Front frame of a 32-inch television with mains inside; 100,000 a year. Datum: screen middle, z back from the face, mm.

- Outline 835 wide, bottom y -324, lower corners R75. It meets the back shell at z 3 and covers its open top (y 275, to z 75).
- Shell screws: (±390; 195, -10, -215), (±62, -278), (±342, -272) at z 20; (±160, 245) at z 26.
- Uncover 700 x 402. Panel body 726 x 422, front at z 4; flange 760 x 450, with screws (±373; -170, 20, 170), at z 16.
- Loudspeaker boxes centred (±224, -269): screws at ±94, ±22 from there, z 16; 59 mm cones at ±43, rims at z 13. Grilles 171.4 x 63.4 x 0.6 lie in front, not proud.
- Light guide 27 x 55 at (0, -255.5), flange 35 x 63 from z 3; board screws (±24, -268.5), z 16.
- Key strip screws (±27, -299.5), z 12.
- Screws 3.9; board and keys 2.9.

Mains behind the frame asks for a flame-retardant plastic, and this many bosses at set heights ask for injection moulding, so I take PC-ABS V0. The face is 3.8 mm thick, thinned to 3 at the window's edge and under the light guide. Most ribs are 1.6 mm, less than half the face, to keep sink marks off the front.

Each screw gets a drafted boss of about twice its diameter, with a round root and a cored hole. A rib round the window seats the panel at z 4, and a fence with up to 0.6 mm of play centres it. A lip behind the seam screens the joint. It stands 2 mm clear of the shell's 3 mm wall, so it guides the shell only roughly, and the screws set its place.

The grilles lie in fields 0.7 mm deep. Behind them, collars lead the sound from each cone, and four bars across each opening back the grille up. The top curls back as a hood through 87 degrees, which leaves 3 degrees of draft. A raised border, 11 wide and 0.8 high, frames the front at the sides and the bottom.

CAD program (CadQuery, mm):

```python
"""Bezel."""

from math import cos, radians, sin, tan
import cadquery as cq


def pairs(*places):
    """Each place, and its mirror image on the other side."""
    return [(side * x, *rest) for x, *rest in places for side in (-1, 1)]


def corners(x, y):
    return pairs((x, -y), (x, y))


def shifted(places, by):
    return [(x + by[0], y + by[1]) for x, y in places]


WIDTH = 835
DEPTH = 110
LIFT = 67
SCREEN_Z = 391  # middle of the screen above the table
BOTTOM = LIFT - SCREEN_Z
CORNER_R = 75
SHELL_DEPTH, SHELL_R, SHELL_DRAFT = 75, 68, 3  # the rounded side
HOOD_Y, HOOD_ARCS = 217, [(100, 7.5), (42, 42), (88, 37.5)]  # where the face curls back; radius and angle of each arc
BORDER_W, BORDER_H = 11, 0.8
WINDOW = (700, 402, 1)
BELT_Y, GROOVE_W, RECESS = -236, 2, 0.7  # the line under the screen; width of the lines, depth of lines and fields
FIELD, FIELD_X = (172, 64), 224  # loudspeaker fields
FIELD_Y = BELT_Y - GROOVE_W / 2 - FIELD[1] / 2
CONTROL, CONTROL_Y = (27, 55, 4), -255.5
BUTTON_Y = -268.5
WALL = 3
RIB = 1.6
FACE_T, SEAT_INSET = WALL + BORDER_H, 3.5  # face and hood are as thick as their border, but for the window's edge inside the panel's seat
BIG, SMALL = 3.9, 2.9  # screws for plastic
PILOT = {BIG: 3.05, SMALL: 2.25}
RIM_X, RIM_SEAT, RIM_BOSS = 390, 20, 17
RIM_SCREWS = pairs((RIM_X, 195, RIM_SEAT), (RIM_X, -10, RIM_SEAT), (RIM_X, -215, RIM_SEAT), (160, 245, 26), (62, -278, RIM_SEAT), (342, -272, RIM_SEAT))
LIP_INSET, LIP_TOP, FENCE_TOP, HOOD_RIB_TOP = 5, 8, 12, 45
HOOD_RIBS, SIDE_RIBS = (40, 120, 200, 280, 350), (-215, -110, -10, 90, 195)
PANEL, PANEL_Z = (726, 422), (4, 50)
PANEL_FLANGE = (760, 450)
PANEL_FLANGE_Z = 16
PANEL_SCREWS = pairs((373, -170), (373, 20), (373, 170))
CONTROL_BOARD_Z = 16
CONTROL_SCREWS = pairs((24, BUTTON_Y - CONTROL_Y))
KEY_BOARD_Y = -305.5
KEY_SCREWS = pairs((27, 6))
GUIDE_FLANGE = (35, 63, 6)
KEY_Z = 12
BARS, BAR_TOP = pairs((6, 0), (18, 0)), 6.5  # back the grille up in front of each cone
DRIVER_W = 66
DRIVER_CUT = 61
DRIVERS = pairs((43, 0))
BAFFLE_Z = 16
BOX_SCREWS = corners(94, 22)
SPACER_H = 1
DRIVER_Z = BAFFLE_Z - SPACER_H
SPEAKERS = pairs((FIELD_X, FIELD_Y))
DRIVER_PLACES = [place for at in SPEAKERS for place in shifted(DRIVERS, at)]
BOX_PLACES = [place for at in SPEAKERS for place in shifted(BOX_SCREWS, at)]


def block(w, h, r, z0, z1, draft=0):
    """A block w x h with corners r at z0, which narrows by draft on its way to z1."""
    outline = cq.Sketch().rect(w, h)
    if r:
        outline = outline.vertices().fillet(r)
    plane = cq.Plane((0, 0, z0), (1, 0, 0), (0, 0, z1 - z0))
    return cq.Workplane(plane).placeSketch(outline).extrude(abs(z1 - z0), taper=draft)


def peg(d, z0, z1, draft=0):
    """A round peg, d across at z1, which widens by draft toward z0."""
    start, direction, length = cq.Vector(0, 0, z0), cq.Vector(0, 0, z1 - z0), abs(z1 - z0)
    if draft:
        solid = cq.Solid.makeCone(d / 2 + length * tan(radians(draft)), d / 2, length, start, direction)
    else:
        solid = cq.Solid.makeCylinder(d / 2, length, start, direction)
    return cq.Workplane(obj=solid)


def boss(d, z0, z1, root=0.6):
    """A drafted peg that grows out of a wall at z0 with a round root."""
    return (
        peg(d + 6 * root, z0, z0 - 0.3)
        .union(peg(d, z0, z1, 1))
        .edges(cq.selectors.RadiusNthSelector(1))  # the foot of the peg, between its tip and the disc
        .fillet(root)
    )


def grown(size, by):
    return size[0] + 2 * by, size[1] + 2 * by, size[2] + by


def spread(shape, places):
    """The shape at each place."""
    return cq.Workplane().pushPoints(places).eachpoint(lambda loc: shape.val().moved(loc))


def behind_face(inset):
    """All that lies more than inset behind the face and under the hood."""
    y, z, heading = HOOD_Y, inset, 0
    profile = cq.Workplane("YZ", origin=(-WIDTH, 0, 0)).moveTo(BOTTOM - 100, inset).lineTo(y, z)
    for r, angle in HOOD_ARCS:
        r -= inset
        middle, end = radians(heading + angle / 2), radians(heading + angle)
        cy, cz = y - r * sin(radians(heading)), z + r * cos(radians(heading))
        y, z, heading = cy + r * sin(end), cz - r * cos(end), heading + angle
        profile = profile.threePointArc((cy + r * sin(middle), cz - r * cos(middle)), (y, z))
    y, z = y + DEPTH * cos(radians(heading)), z + DEPTH * sin(radians(heading))
    return profile.lineTo(y, z).lineTo(BOTTOM - 100, z).close().extrude(2 * WIDTH)


def shell(inset):
    """The body's outline with its rounded side, less inset all round; it runs on past the face and the hood."""
    grow = 5 * tan(radians(SHELL_DRAFT)) - inset / cos(radians(SHELL_DRAFT))
    return (
        block(*grown((WIDTH, WIDTH, CORNER_R), grow), -5, SHELL_DEPTH - inset, SHELL_DRAFT)
        .translate((0, BOTTOM + WIDTH / 2, 0))
        .edges(">Z")
        .fillet(SHELL_R - inset)
    )


def groove(length=WIDTH + 2):
    """A V-shaped line across the front."""
    slope = GROOVE_W / 2 / RECESS
    return (
        cq.Workplane("YZ", origin=(-length / 2, 0, 0))
        .polyline([(0, RECESS), (-slope * (RECESS + 2), -2), (slope * (RECESS + 2), -2)])
        .close()
        .extrude(length)
    )


bosses = [(BIG, PANEL_FLANGE_Z, PANEL_SCREWS), (BIG, BAFFLE_Z, BOX_PLACES),
          (SMALL, CONTROL_BOARD_Z, shifted(CONTROL_SCREWS, (0, CONTROL_Y))), (SMALL, KEY_Z, shifted(KEY_SCREWS, (0, KEY_BOARD_Y)))]
fence, lip = PANEL[0] / 2 + RIB, WIDTH / 2 - LIP_INSET - RIB / 2
middle = (0, BOTTOM + WIDTH / 2, 0)
bevel = block(*grown((WIDTH, WIDTH, CORNER_R), -BORDER_W - 0.6), RECESS, -1, 58).translate(middle)

# what stands on the back of the face
inside = (
    shell(LIP_INSET)
    .intersect(block(WIDTH, HOOD_Y - BOTTOM, 0, 2, LIP_TOP).translate((0, (BOTTOM + HOOD_Y) / 2, 0)))  # the lip behind the cabinet's seam
    .cut(block(*grown((WIDTH, WIDTH, CORNER_R), -LIP_INSET - RIB), LIP_TOP + 1, 1, 1).translate(middle))
    .union(shell(BORDER_W - 1).cut(behind_face(FACE_T)))  # the face's full thickness
    .cut(block(*grown(WINDOW, SEAT_INSET), 2, FACE_T))
    .cut(block(*grown(GUIDE_FLANGE, 0.5), FACE_T, 2, 3).translate((0, CONTROL_Y, 0)))  # the light guide's seat
    .union(block(*grown((*PANEL, 2), 0.6 + RIB), 2, FENCE_TOP, 1).cut(block(*grown((*PANEL, 2), 0.6), FENCE_TOP + 1, 1, 1)))  # fence round the panel
    .union(block(*grown(WINDOW, SEAT_INSET + RIB), 2, PANEL_Z[0]).cut(block(*grown(WINDOW, SEAT_INSET), 2, PANEL_Z[0])))  # the panel's seat
    .union(spread(block(lip - fence, RIB, 0, 2, LIP_TOP - 1, 1), pairs(*[((lip + fence) / 2, y) for y in SIDE_RIBS])))
    .union(spread(block(2, 60, 0, 2, HOOD_RIB_TOP, 0.5), pairs(*[(x, PANEL_FLANGE[1] / 2 + 32) for x in HOOD_RIBS])))
    .union(spread(boss(DRIVER_W - 3.5, FACE_T, DRIVER_Z - 2.5), DRIVER_PLACES))  # collars that lead the sound to the grilles
)
for screw, top, places in bosses:
    inside = inside.union(spread(boss(2.05 * screw, FACE_T, top), places))
for x, y, top in RIM_SCREWS:
    inside = inside.union(boss(2.05 * BIG, FACE_T, top).translate((x, y, 0)))
    inside = inside.union(block(RIB, 16, 0, 2, top - 6, 0.5).translate((x, y, 0)))
inside = inside.intersect(behind_face(2.5))

r, angle = HOOD_ARCS[0]
bezel = (
    behind_face(-BORDER_H)
    .cut(behind_face(WALL))
    .intersect(shell(0))
    .cut(shell(BORDER_W).cut(behind_face(0)))  # leaves the border standing
    .cut(
        shell(BORDER_W)
        .cut(behind_face(RECESS))
        .cut(shell(BORDER_W + GROOVE_W + 0.4).translate((0, 0, 4)))
        .cut(bevel)
    )  # the line inside it, which runs out on the hood
    .union(inside)
    .cut(spread(groove(), [(0, BELT_Y), (0, HOOD_Y)]))
    .cut(groove(WIDTH - 2 * BORDER_W - 2).translate((0, HOOD_Y + r * sin(radians(angle)), r - r * cos(radians(angle)))))
    .cut(block(*WINDOW, -1, WALL))
    .cut(spread(block(FIELD[0], FIELD[1] + GROOVE_W / 2, 0, -1, RECESS), shifted(SPEAKERS, (0, GROOVE_W / 4))))
    .cut(spread(peg(DRIVER_CUT - 2, BAFFLE_Z, 0, 1).cut(spread(block(RIB, DRIVER_W, 0, 0, BAR_TOP, 0.5), BARS)), DRIVER_PLACES))
    .cut(block(*CONTROL, -1, WALL).translate((0, CONTROL_Y, 0)))
)
for screw, top, places in bosses:
    bezel = bezel.cut(spread(peg(PILOT[screw], top, WALL, 0.5), places))
bezel = bezel.cut(spread(peg(PILOT[BIG], 0, -RIM_BOSS, 0.5), RIM_SCREWS))

result = bezel
```
